Ahead of a sweeper's main brush hangs a dust curtain. It must hold back dust and flying grit but let litter push in underneath. We need 300 a year, plus spares.

It hangs on the front of a steel bar 750 mm long and 32 mm high. Along the bar's middle are six M5 threads at 70, 200 and 340 mm to each side of centre; take this line as the datum. With a new brush the line is 97 mm above the paving and the bar leans 13° from upright. As the brush wears the head sinks, and the line ends at 94 mm with a lean of 7°. Three steel strips, each 190 mm long, 20 mm high and 2 mm thick, lie over the curtain along this line and clamp it to the bar; two of the screws, 140 mm apart, pass through each.

Keep a gap of about 4 to 10 mm over the paving throughout. Site staff reset it by hand. Sun, rain, frost and sharp grit are normal.

The curtain has to bend for a bottle and spring back, in sun and frost. That points to EPDM, 3 mm thick. It is a flat shape, so a steel-rule die cuts it with its slots in one stroke.

The sheet is 750 mm wide, like the bar, and 106 mm high. It hangs 93 mm below the screw line, which leaves about 6 mm over the paving with a new brush. With a worn brush that gap would shrink to about 1 mm, so the flap must be adjustable.

Six upright slots, 5.5 mm wide, fit the M5 screws. Their centres run 23 mm: the flap can go 3 mm down or 20 mm up. Raising it by about 5 mm restores the gap at full wear, and the rest is spare. Above the slots 7 mm of rubber remains, and the corners are rounded by 3 mm.

The part in build123d (millimetres):

```python
"""Front flap."""

from build123d import *

UP = (0, 0, 1)
SIDES = (-1, 1)  # left, right
CLEAR = {3: 3.4, 4: 4.5, 5: 5.5, 6: 6.6, 8: 9, 10: 11, 12: 13.5, 14: 15.5}
HEAD_HALF = 304
RUBBER_T = 3
STRIP_BOLTS = 140
REAR_STRIPS = (-200, 0, 200)
FRONT_STRIPS = (-270, 0, 270)
FLAP_HALF = 375
WEAR = (-3, 20)  # the ends of the slots in which the flaps are let down, or set up as the roller wears
FLAPS = {"front": ([(-13, -FLAP_HALF), (93, -FLAP_HALF), (93, FLAP_HALF), (-13, FLAP_HALF)], FRONT_STRIPS),
         "rear": ([(-13, 2 - HEAD_HALF), (72, 2 - HEAD_HALF), (72, HEAD_HALF - 2), (-13, HEAD_HALF - 2)], REAR_STRIPS),
         "side": ([(-10, -110), (20, -110), (61, -55), (61, 55), (20, 110), (-10, 110)], [0])}


def slots(d, play, points, angle=0):
    with Locations(*points):
        SlotCenterToCenter(play, d, rotation=angle, mode=Mode.SUBTRACT)


def rounded(radius, *points):
    """A polygon with round corners."""
    with BuildSketch(mode=Mode.PRIVATE) as outline:
        with BuildLine():
            FilletPolyline(*points, radius=radius, close=True)
        make_face()
    return outline.sketch if outline.face().normal_at().Z > 0 else rounded(radius, *points[::-1])


def shifted(points, by):
    return [(x + by[0], y + by[1]) for x, y in points]


def strip_bolts(middles):
    return [(0, y + s * STRIP_BOLTS / 2) for y in middles for s in SIDES]


def rubber_sheet(outline, strips):
    """Hangs along x from its screws."""
    with BuildPart() as rubber:
        with BuildSketch():
            add(rounded(RUBBER_T, *outline))
            slots(CLEAR[5], WEAR[1] - WEAR[0], shifted(strip_bolts(strips), (sum(WEAR) / 2, 0)))
        extrude(amount=RUBBER_T, dir=UP)
    return rubber.part


result = rubber_sheet(*FLAPS['front'])
```
